Front half of a reception robot's ball-shaped head. From the ball's centre: x across, z up, f forward, in mm.

- Outside radius 88, with a flared neck 72 across below. The rear half joins at f 0; its four screws, at x ±38, z ±65, need seats at f 20.
- A face mask, with a 2 mm visor set in it, fills an opening with top z 58, brow x ±58 at z 49, chin x ±49.5 at z −50, bottom z −55. It rests on a ball of radius 84.8.
- A light board behind it: screws at x ±57, z ±20, seats at f 46.
- Ear openings 84 across, on the x axis. The speaker housings' flanges, at x ±70.5, need backing from inside.
- The head stands on a metal sleeve 30 across, with a flat at f 13, ending at z −54. Two screws hold the rear half to it.
- A blue headband, 35.6 wide, covers the seam over the crown from ear to ear. Its two pegs, 3.7 across, enter at x ±30, f 0.
- People lift the 4.45 kg robot by its head.
- White gloss; nothing may mark the surface. 3,000 a year.

Gloss and a ball shape at 3,000 a year mean injection moulding, here in ABS with a 2.5 mm wall, drawn straight forward. The cavity forms the mask's seat: a sunk flange 2 mm thick, open in the middle.

Posts for the light board end at f 46. The upper two stand behind the sunk seat, so their pilot holes are 9.5 mm deep and the lower two 14.6 mm.

The sleeve is located by two shelves, at z −93 and −77, joined by a spine. They sit in the neck, where the wall is near and ribs stay short. Their roots are 1.5 mm, 60 % of the wall, so that they don't sink through the gloss. The socket leaves 0.3 mm ahead of the sleeve's flat.

More ribs back the speaker housings' flanges and key them against turning. Four bosses take the rear half's screws, and a lap joint 2.5 mm long keeps the seam flush. The gate lies at the crown, where the headband hides its scar.

Plain bosses would mark the gloss. At their feet the plastic round the pilot hole is about 2.2 mm thick, nearly 90 % of the wall, and the rear half's four and the light board's lower two stand behind visible surface, which would sink there. So a groove 0.8 mm deep and 1.1 to 1.5 mm wide runs in the wall's inside round each of these six feet, and leaves 1.7 mm of wall; at the light board's two it stops at the sunk seat, which is too thin for it. The groove alone wouldn't do: the wall meets the bosses at a slant, and beyond a flat end of the rear half's pilot holes up to 7 mm of plastic would stay solid. So all six pilot holes also end parallel to the wall, 2.4 mm under the gloss; their core pins are keyed against turning. Even then the feet are thicker than the ribs' 60 %, and trial mouldings must show whether the gloss stays clean. If it doesn't, these bosses must move behind the sunk seat, where the mask hides a sink, and the screw holes in the rear half and the light board must move with them.

The model, in build123d:

```python
"""Head front. The origin is the ball's centre, and the brief's f runs along -y. HEAD_Z and NECK_PLATE_Z are heights above the table."""

import math
from functools import cache
from build123d import *

WALL = 2.5  # of the large shells
THIN = 2.0  # of the small mouldings
RIB = 1.4
GAP = 0.2  # at seams between mouldings
DRAFT = 1.0
LAP = 2.5  # length of the lap joints
BOSS_D = 6.2
PILOT_D = 2.3
HEAD_Z, HEAD_R = 484, 88
NECK_R, NECK_FLARE, NECK_FOOT, NECK_TIP, NECK_MOUTH_D = 36, 35, -107, -109, 44
SHELF_Z, SOCKET_W, SOCKET_PLAY = (-93, -77), 60, 0.3  # two shelves take the neck sleeve; they lie in the neck, where ribs are short
FIN_ROOT, FIN_H, FIN_DRAFT = 0.6 * WALL, 30, 0.55  # the socket's ribs, thin enough not to sink through the gloss
SOCKET_Z = (-77, -59)
VISOR_TOP, VISOR_BROW, VISOR_CHEEK, VISOR_CHIN, VISOR_BOTTOM, VISOR_CORNER = 58, (58, 49), (56, 0), (49.5, -50), -55, 6
VISOR_T = 2
MASK_RIM_T = 1.2
FACE_DEPTH = 46
FACE_SCREWS = [(x, z) for x in (-57, 57) for z in (-20, 20)]
FACE_PILOT_L = 16  # reaches into the wall, where the hole is cut off parallel to it
SEAT_PILOT_L = 9.5  # the upper two bosses stand behind the visor's sunk seat
MASK_DEPTH = FACE_DEPTH + 1.6
MASK_ROWS = [(MASK_DEPTH, 7), (58, 6), (72, 3.5), (90, -3)]  # ahead of the middle, inside the visor's edge
HEAD_SCREWS = [(x, z) for x in (-38, 38) for z in (-65, 65)]
HEAD_BOSS_END = 20
GROOVE_D, GROOVE_DEPTH = 9, 0.8  # grooves in the wall round the feet of bosses behind the gloss, against sinks
GROOVED = [(x, z, HEAD_BOSS_END) for x, z in HEAD_SCREWS] + [(x, z, FACE_DEPTH) for x, z in FACE_SCREWS if z < 0]
BAND_PEG_X = 30
EAR_HOLE_R = 42
CUP_FLANGE_Z = 70.5
CUP_R = 38
CUP_RIB_X = 63.5
CUP_RIB_Z = 24
CUP_KEY_Z = 8
NECK_PLATE_Z = 350
SLEEVE_D = 30
SLEEVE_FLAT = 13
SLEEVE_TOP = 80
SLEEVE_SEAT, SLEEVE_SEAT_Z = 14.5, 48  # a small flat at its rear, where the rear half is screwed on


def tan(degrees):
    return math.tan(math.radians(degrees))


def on_ball(radius, across):
    """Height of a ball's surface at that distance from its axis."""
    return math.sqrt(radius ** 2 - across ** 2)


def outline(*steps):
    """A face through points; a step of two points is an arc through the first to the second."""
    edges, here = [], steps[0]
    for step in steps[1:]:
        curved = isinstance(step, list)
        edges.append(Edge.make_three_point_arc(here, *step) if curved else Edge.make_line(here, step))
        here = step[1] if curved else step
    if Vector(here) != Vector(steps[0]):
        edges.append(Edge.make_line(here, steps[0]))
    return Face(Wire(edges))


def turned(face):
    """A half section (r, z) turned about z."""
    return Solid.revolve(Plane.XZ * face, 360, Axis.Z)


def ball(radius):
    """A ball with its poles at the ears and its seam underneath."""
    return Solid.make_sphere(radius, Plane((0, 0, 0), x_dir=(0, 0, -1), z_dir=(1, 0, 0)))


def post(x, y, tip, root, d, draft=0.6):
    """A drafted boss or core pin along z, d across at its tip."""
    long = abs(root - tip)
    return Solid.make_cone(d / 2, d / 2 + long * tan(draft), long, Plane((x, y, tip), z_dir=(0, 0, root - tip)))


def web(start, end, tip, root, thick=RIB, draft=0.6):
    """A drafted rib between two places, standing along z."""
    way = Vector(*end) - Vector(*start)
    faces = [Plane(Vector(*start, z) + way / 2, x_dir=way, z_dir=(0, 0, 1)) * Wire.make_rect(way.length + grow, thick - 0.3 + grow)
             for z, grow in ((tip, 0), (root, 2 * abs(root - tip) * tan(draft)))]
    return Solid.make_loft(faces, ruled=True)


def half_space(y):
    """All that lies in front of y."""
    return Solid.make_box(600, 300, 900, Plane((-300, y - 300, -300)))


FLARE = Vector(NECK_R + NECK_FLARE, -on_ball(HEAD_R + NECK_FLARE, NECK_R + NECK_FLARE))  # the centre of the neck's flare (r, z)


@cache
def head_body(inset=0):
    """The ball with its flared neck, or with inset its room."""
    inward, r, flare = -FLARE.normalized(), HEAD_R - inset, NECK_FLARE + inset
    blend = FLARE + (inward + Vector(-1, 0)).normalized() * flare
    face = outline((0, NECK_TIP + inset), (NECK_R - 1.5 - inset, NECK_FOOT + inset), FLARE + Vector(-flare, 0), [blend, FLARE + inward * flare], [(r, 0), (0, r)])
    return turned(face).rotate(Axis.Z, 90)


def head_room(z):
    """Radius of the head's room at that height."""
    in_ball = z > FLARE.normalized().Y * (HEAD_R - WALL)
    return on_ball(HEAD_R - WALL, z) if in_ball else FLARE.X - on_ball(NECK_FLARE + WALL, z - FLARE.Y)


def visor_outline(y, grow):
    (bx, bz), (cx, cz), (hx, hz), g = VISOR_BROW, VISOR_CHEEK, VISOR_CHIN, grow
    face = outline((-bx - g, bz + g), [(0, VISOR_TOP + g), (bx + g, bz + g)], [(cx + g, cz), (hx + g, hz - g)], [(0, VISOR_BOTTOM - g), (-hx - g, hz - g)], [(-cx - g, cz), (-bx - g, bz + g)])
    return Plane.XZ.offset(-y) * face.fillet_2d(max(VISOR_CORNER + g, 3), face.vertices()).outer_wire()


def visor_form(grow=0):
    """The visor's outline along y, drafted to open forward."""
    return Solid.make_loft([visor_outline(y, grow + (-y - 60) * tan(DRAFT)) for y in (-25, -100)], ruled=True)


def dish_form(inset=0):
    """The face mask's dish, which flares toward the visor, or with inset its room."""
    return Solid.make_loft([visor_outline(-depth - inset, -border - inset) for depth, border in MASK_ROWS])


def along_y(solid):
    """Lays a feature that was drawn along z, at (x, z), along -y."""
    return Plane.XZ * solid


def socket_form():
    """Room for the neck sleeve; it lies against the rear, and its play is ahead of it and to its sides."""
    low, shoulder = SHELF_Z[0] - 3, NECK_PLATE_Z - HEAD_Z
    seat = Pos(0, SLEEVE_SEAT, shoulder + SLEEVE_SEAT_Z + 1) * Solid.make_box(SLEEVE_D, 5, SLEEVE_TOP, Plane((-SLEEVE_D / 2, 0, 0)))
    room = Solid.make_cylinder((SLEEVE_D + SOCKET_PLAY) / 2, shoulder + SLEEVE_TOP - low, Plane((0, -SOCKET_PLAY / 2, low), x_dir=(0, -1, 0)))
    return room - half_space(-SLEEVE_FLAT - SOCKET_PLAY) - seat


def neck_mouth(grow=0):
    return Solid.make_cylinder(NECK_MOUTH_D / 2 + grow, 30, Plane((0, 0, NECK_FOOT - 25), x_dir=(0, 1, 0)))


def ear_holes(grow=0):
    return Solid.make_cylinder(EAR_HOLE_R + grow, 300, Plane((-150, 0, 0), x_dir=(0, 0, -1), z_dir=(1, 0, 0)))


def peg_holes(grow=0):
    return [Solid.make_cylinder(2.1 + grow, 60, Plane((side * BAND_PEG_X, 0, 70), x_dir=(1, 0, 0))) for side in (-1, 1)]


@cache
def head_wall():
    """The whole head, with openings for ears, neck sleeve and headband pegs."""
    return head_body() - head_body(WALL) - ear_holes() - peg_holes() - neck_mouth()


def fin(start, end, way):
    """A rib of the socket, sized from its root: FIN_ROOT thick where the wall lies deepest, and FIN_H high from there."""
    root = head_room(end[1] + FIN_ROOT / 2)
    return web(start, end, way * (root - FIN_H), way * (root + 5), FIN_ROOT + 0.3 - 2 * FIN_H * tan(FIN_DRAFT), FIN_DRAFT)


def head_ribs(way):
    """Ribs of the front shell (1) or the rear shell (-1): the socket's shelves, which at the rear also brace the screw wells, and those that back and key the speaker cups."""
    levels = SHELF_Z if way > 0 else SHELF_Z + SOCKET_Z[1:]
    shelves = [fin((-SOCKET_W / 2, z), (SOCKET_W / 2, z), way) for z in levels]
    spine = [fin((0, low), (0, high), way) for low, high in zip(levels, levels[1:])]
    backing = [web((side * CUP_RIB_X, z), (side * (CUP_FLANGE_Z - 0.3), z), way * on_ball(CUP_R + 1.5, z), way * 60) for side in (-1, 1) for z in (-CUP_RIB_Z, CUP_RIB_Z)]
    keys = [web((side * (CUP_FLANGE_Z - 2), CUP_KEY_Z), (side * 80, CUP_KEY_Z), way * on_ball(EAR_HOLE_R + 1, CUP_KEY_Z), way * 60) for side in (-1, 1)]
    return [along_y(rib) & head_body(1) for rib in shelves + spine + backing + keys]


def lap_zone(grow=0):
    """The head's lap joint ends above the neck's foot, and leaves out the headband's pegs."""
    return Solid.make_box(300, 100, 220, Plane((-150, -50, NECK_FOOT + 10 - grow))) - [Solid.make_box(8 - 2 * grow, 100, 70, Plane((side * BAND_PEG_X - 4 + grow, -50, 60))) for side in (-1, 1)]


flange_r = HEAD_R - VISOR_T - MASK_RIM_T
with BuildPart() as front:
    add(head_wall() & (half_space(0) + ((head_body(WALL / 2 + 0.08) - head_body(WALL + 0.01)) & half_space(LAP) & lap_zone())))
    # Hollows in the wall's inside; bosses and flange fill them again, but for a groove round each foot
    add([along_y(post(x, z, end + 30, end, GROOVE_D)) & ball(HEAD_R - WALL + GROOVE_DEPTH) for x, z, end in GROOVED], mode=Mode.SUBTRACT)
    # Sunk flange for mask and visor, with posts for the face board
    add([along_y(post(x, z, FACE_DEPTH, 80, BOSS_D)) & ball(HEAD_R - 1.5) for x, z in FACE_SCREWS])
    add((ball(HEAD_R - 1) - ball(flange_r - THIN)) & visor_form(WALL))
    add(visor_form(GAP) - ball(flange_r), mode=Mode.SUBTRACT)
    add(dish_form(-1.1), mode=Mode.SUBTRACT)
    add(head_ribs(1))
    add(socket_form(), mode=Mode.SUBTRACT)
    # Bosses for the rear shell
    add([along_y(post(x, z, HEAD_BOSS_END, 70, BOSS_D)) & ball(HEAD_R - 1) for x, z in HEAD_SCREWS])
    # Pilot holes; those that reach the wall end parallel to it
    pilot_room = ball(HEAD_R - WALL + 0.1)
    add([along_y(post(x, z, FACE_DEPTH + (SEAT_PILOT_L if z > 0 else FACE_PILOT_L), FACE_DEPTH - 1, PILOT_D - 0.1)) & pilot_room for x, z in FACE_SCREWS], mode=Mode.SUBTRACT)
    add([along_y(post(x, z, HEAD_BOSS_END + 24, HEAD_BOSS_END - 1, PILOT_D - 0.25)) & pilot_room for x, z in HEAD_SCREWS], mode=Mode.SUBTRACT)

result = front.part
```
